Close a floor robot's underside beside and ahead of its wheels; 300,000 a year, flame class V-0. Datum: body centre on the floor, y forward, z up.

- Chassis: face z 17, pilots for 2.9 screws at (±102, -15), (±154.5, -21), (±57, 119), (±93.5, 86). Its 35 degree nose slope reaches radius 170 at z 21.
- Battery: underside z 14.
- Roller unit: fills x ±96 to y 36, and x -72 to -88 to y 64. Retain its 4.4 mm pivot bar, y 60.5, z 18, at x -24.2 and 68.2. When the robot is lifted, stop its three arms (x -27, 20 and 71, underside z 15) after 1.5 degrees of drop.
- Bumper: guide its lozenge holes, whose rear corners are rounded to 4.5 mm across at (±128.3, 96.7), z 13.3 to 16.7.
- Caster: sweeps 39 mm round (0, 132). Its 24 mm wheel must get on to 20 mm sills.
- Charging clips: 16 mm square, (±38, 120).
- Tyres: x ±109 to ±129, to y 42. Beside them the wheel arms' gear cases drop through the cover too: x ±130 to ±147, to y 62.
- Brush hub: 18 mm, (98, 104).
- Sensors: (±36, 151), (±119, 81.3), (-81, 119).
- Speaker: (-105, 101.5).

The cover shuts in a battery, so it is PC-ABS V0. Injection moulding forms its many seats and windows in one piece.

The floor is 3 mm thick, from z 10 to 13, which leaves 1 mm under the battery for a pad. Its front edge carries the chassis's 35 degree slope down to the floor plate.

A 20 mm sill is higher than the caster's axle, so the wheel cannot roll up it. Two skids at x ±24.5 start at y 152 and slope down to z 4, so they slide the nose up and leave the wheel 4 mm to climb. A second pair, at z 5, does the same for the roller unit.

Half-round seats close the pivot bar's bearings from below. Pegs of 4.4 mm stand in the bumper's lozenge holes. The charging clips snap over small noses on bridges, and the screw heads are sunk.

The part in CadQuery (millimetres):

```python
"""Bottom cover. Closes the battery bay, and keeps the roller cradle and the bumper in"""

from math import cos, radians, sin, tan
import cadquery as cq

SIDES = (1, -1)
DRAFT = 0.6
PLAY = 0.2
CLEAR = 3.2
HEAD_ROOM = 6.4
BODY_R = 175
PANEL_R = 163
FLOOR = 20
FLOOR_UNDER = 17
COVER_TOP, COVER_UNDER = 13, 10
WELL_HALF = 96.5
WELL_NARROW = 89.5
WELL_REAR = -25
WELL_STEP = 35
WELL_FRONT = 65.5
COVER_SCREWS, COVER_SEAT = [(102, -15), (154.5, -21), (57, 119), (93.5, 86)], 15
CLIFFS = [(36, 151, -13.5), (119, 81.3, 0), (155, -52, 90)]
CARPET_AT, CARPET_D = (-81, 119), 14
SPEAKER_AT = (-105, 101.5)
SPEAKER_D = 28
CONTACT_AT = (38, 120)
CONTACT_SIZE = 16
CONTACT_WINDOW = (5, COVER_TOP - 1.5, COVER_TOP + 0.1)
CHIN_HALF = 110
CHIN_R = 170
CHIN_Z = 21
CHIN_ANGLE = 35
SKID_X, SKID_W, SKID_Z = 24.5, 2.4, 4
DECK_STEP_R = 155
BUMPER_UNDER = 16.7
BUMPER_TRAVEL = 4
PEG_R = 160.6
PEG_ANGLE = 37
PEG_D = 4.4
ARM_X = 132.5
HOOD_ROOM = (107.3, 148.3, -39, 73)
OPENING_FRONT = 44  # the tyre swings forward as it drops
CASTER_Y = 132
CASTER_WELL = 43
BRUSH = (98, 104)
ROLLER_D = 36
ROLLER_Z = ROLLER_D / 2
ROLLER_LEFT = -70
CRADLE_PIVOT = 60.5
CRADLE_DROP = 1.5
CRADLE_ARMS = (-27, 20, 71)
CRADLE_SEATS = (-24.2, 68.2)
PIVOT_D = 4.4

THICK = COVER_TOP - COVER_UNDER
RISE = FLOOR_UNDER - COVER_TOP


def level(z):
    """A workplane at height z."""
    return cq.Workplane("XY", origin=(0, 0, z))


def rect(z, x0, x1, y0, y1):
    return level(z).moveTo((x0 + x1) / 2, (y0 + y1) / 2).rect(x1 - x0, y1 - y0)


def tile(w, h, r):
    return cq.Sketch().rect(w, h).vertices().fillet(r)


def polar(r, angle, about=(0, 0)):
    return about[0] + r * cos(radians(angle)), about[1] + r * sin(radians(angle))


def both(places):
    """The places on the right, then their mirror images."""
    return [(s * x, y) for s in SIDES for x, y in places]


def wheel_opening(rear):
    x0, x1 = HOOD_ROOM[0] + 0.3, HOOD_ROOM[1] - 0.3
    points = [(x0, rear), (x1, rear), (x1, 64), (ARM_X - 3, 64), (ARM_X - 3, OPENING_FRONT), (x0, OPENING_FRONT)]
    return level(COVER_UNDER).polyline(points).close().extrude(THICK).edges("|Z").fillet(1.5)


def cliff_places():
    return [cq.Location(cq.Vector(s * x, y, 0), cq.Vector(0, 0, 1), s * turn) for s in SIDES for x, y, turn in CLIFFS]


def chin_r(z):
    return CHIN_R - (CHIN_Z - z) / tan(radians(CHIN_ANGLE))


def spun(points):
    """The solid that an (r, z) section sweeps about z."""
    return cq.Workplane("XZ").polyline(points).close().revolve(360, (0, 0, 0), (0, 1, 0))


roller_notch = rect(COVER_UNDER, -WELL_HALF, WELL_HALF, -60, WELL_STEP + 1.5).extrude(THICK).edges("|Z").fillet(3)
narrow_notch = rect(COVER_UNDER, -WELL_NARROW, ROLLER_LEFT + 3, 0, WELL_FRONT).extrude(THICK).edges("|Z").fillet(3)
wheel = wheel_opening(-60)
part = (
    level(COVER_UNDER).circle(PANEL_R).extrude(THICK)
    .faces("<Z").edges().chamfer(1)
    .intersect(rect(COVER_UNDER - 1, -200, 200, WELL_REAR - 1, 200).extrude(THICK + 2))
    .cut(roller_notch)
    .cut(narrow_notch)
    .cut(wheel)
    .cut(wheel.mirror("YZ"))
)

# the chin, and the skids that bring the caster and the roller up to a sill's edge
low, high = COVER_UNDER, FLOOR_UNDER - 0.2
lane = rect(0, -CHIN_HALF, CHIN_HALF, 0, 200).extrude(FLOOR)
chin = spun([(DECK_STEP_R + 0.5, COVER_TOP), (CHIN_R, COVER_TOP), (CHIN_R, high), (DECK_STEP_R + 0.6, high)])
slope = spun([(chin_r(low - 1), low - 1), (BODY_R, low - 1), (BODY_R, high + 1), (chin_r(high + 1), high + 1)])
part = part.union(chin.intersect(lane)).cut(slope.intersect(lane))
caster_skid = [(CASTER_Y + 20, low), (CASTER_Y + 10, SKID_Z), (CASTER_Y - 4, SKID_Z), (CASTER_Y - 14, low)]
roller_skid = [(WELL_STEP + 18, low), (WELL_STEP + 7, SKID_Z + 1), (WELL_STEP + 5, SKID_Z + 1), (WELL_STEP + 2, low)]
skid_ribs = level(low).pushPoints(both([(SKID_X, 0)])).rect(SKID_W, 400).extrude(-low, taper=DRAFT)
for skid in (caster_skid, roller_skid):
    part = part.union(cq.Workplane("YZ").polyline(skid).close().extrude(50, both=True).intersect(skid_ribs))

# the rib behind the bumper, and the wall of the caster's well
rib = (
    level(COVER_TOP).circle(DECK_STEP_R - BUMPER_TRAVEL - 1).extrude(RISE, taper=DRAFT)
    .cut(level(COVER_TOP).circle(DECK_STEP_R - BUMPER_TRAVEL - 2.6).extrude(RISE, taper=-DRAFT))
    .intersect(rect(COVER_TOP, -200, 200, 66, 200).extrude(RISE, taper=DRAFT))
)
for d, at in ((CARPET_D + 2, CARPET_AT), (SPEAKER_D, SPEAKER_AT), (22, BRUSH)):
    rib = rib.cut(level(COVER_TOP).moveTo(*at).circle(d / 2).extrude(RISE, taper=-DRAFT))
caster_wall = (
    level(COVER_TOP).moveTo(0, CASTER_Y).circle((CASTER_WELL + 3) / 2).extrude(RISE, taper=DRAFT)
    .cut(level(COVER_TOP).moveTo(0, CASTER_Y).circle(CASTER_WELL / 2).extrude(RISE, taper=-DRAFT))
    .intersect(level(COVER_TOP).circle(DECK_STEP_R - BUMPER_TRAVEL - 1.5).extrude(RISE, taper=DRAFT))
)
part = (
    part.union(rib)
    .union(caster_wall)
    .cut(level(COVER_UNDER).moveTo(0, CASTER_Y).circle((CASTER_WELL - 0.6) / 2).extrude(FLOOR_UNDER - COVER_UNDER))
)

# sunk screws
screws = both(COVER_SCREWS)
part = (
    part.union(level(COVER_TOP).pushPoints(screws).circle((HEAD_ROOM + 2.6) / 2).extrude(RISE, taper=DRAFT))
    .cut(level(COVER_UNDER).pushPoints(screws).circle(HEAD_ROOM / 2).extrude(COVER_SEAT - COVER_UNDER, taper=DRAFT))
    .cut(level(COVER_SEAT).pushPoints(screws).circle(CLEAR / 2).extrude(FLOOR_UNDER - COVER_SEAT))
)

# bumper pegs, the lower seats of the cradle's pivot, and its rests
pegs = both([polar(PEG_R, PEG_ANGLE)])
part = part.union(level(COVER_TOP).pushPoints(pegs).circle(PEG_D / 2).extrude(BUMPER_UNDER - 0.2 - COVER_TOP, taper=DRAFT))
seats = [(x, CRADLE_PIVOT) for x in CRADLE_SEATS]
part = part.union(level(COVER_TOP).pushPoints(seats).rect(2.4, 8.6).extrude(ROLLER_Z - 0.1 - COVER_TOP, taper=DRAFT))
for x in CRADLE_SEATS:
    pivot = cq.Workplane("YZ", origin=(x, 0, 0)).moveTo(CRADLE_PIVOT, ROLLER_Z).circle((PIVOT_D + PLAY) / 2)
    part = part.cut(pivot.extrude(2, both=True))
rest_arm = CRADLE_PIVOT - WELL_STEP - 2.8
rest_top = ROLLER_Z - 3 - rest_arm * tan(radians(CRADLE_DROP))
rests = [(x, WELL_STEP + 4) for x in CRADLE_ARMS]
part = part.union(level(COVER_TOP).pushPoints(rests).rect(6, 2.4).extrude(rest_top - COVER_TOP))

# windows, and the bridges with their noses that the charging contacts snap on to
cliff_windows = [tile(13, 6, 1.5).moved(place) for place in cliff_places()]
cliff_tops = [tile(13.1, 6.1, 1.5).moved(place) for place in cliff_places()]
contact_slots = [(x + s * (CONTACT_SIZE / 2 + 0.6), y) for x, y in both([CONTACT_AT]) for s in SIDES]
part = (
    part.cut(level(COVER_UNDER).placeSketch(*cliff_windows).extrude(THICK, taper=DRAFT))
    .cut(level(COVER_UNDER).moveTo(*CARPET_AT).circle((CARPET_D - 2) / 2).extrude(THICK, taper=DRAFT))
    .cut(level(COVER_UNDER).moveTo(*BRUSH).circle(21 / 2).extrude(THICK, taper=DRAFT))
    .cut(level(COVER_UNDER).pushPoints(contact_slots).rect(2, CONTACT_SIZE + 0.6).extrude(THICK, taper=DRAFT))
    .cut(level(FLOOR_UNDER).placeSketch(*cliff_tops).extrude(-RISE, taper=DRAFT))
)
for x, y in both([CONTACT_AT]):
    for s in SIDES:
        edge = x + s * (CONTACT_SIZE / 2 - 0.4)
        lead_in = [(edge - s * 0.6, COVER_UNDER), (edge + s * 0.2, COVER_UNDER), (edge + s * 0.2, COVER_UNDER + 0.8)]
        nose = [(edge, COVER_TOP - 1.3), (edge + s * 0.5, COVER_TOP - 0.3), (edge + s * 0.5, COVER_TOP), (edge, COVER_TOP)]
        across = cq.Workplane("XZ", origin=(0, y, 0))
        part = part.cut(across.polyline(lead_in).close().extrude(CONTACT_SIZE / 2 + 0.2, both=True))
        part = part.union(across.polyline(nose).close().extrude(CONTACT_WINDOW[0] / 2 - 0.3, both=True))
speaker_slots = [
    tile(2.6, length, 1).moved(cq.Location(cq.Vector(SPEAKER_AT[0] + 4.4 * k, SPEAKER_AT[1], 0)))
    for k, length in zip(range(-2, 3), (12, 18, 20, 18, 12))
]
part = part.cut(level(COVER_UNDER).placeSketch(*speaker_slots).extrude(FLOOR_UNDER - COVER_UNDER, taper=DRAFT))

result = part
```
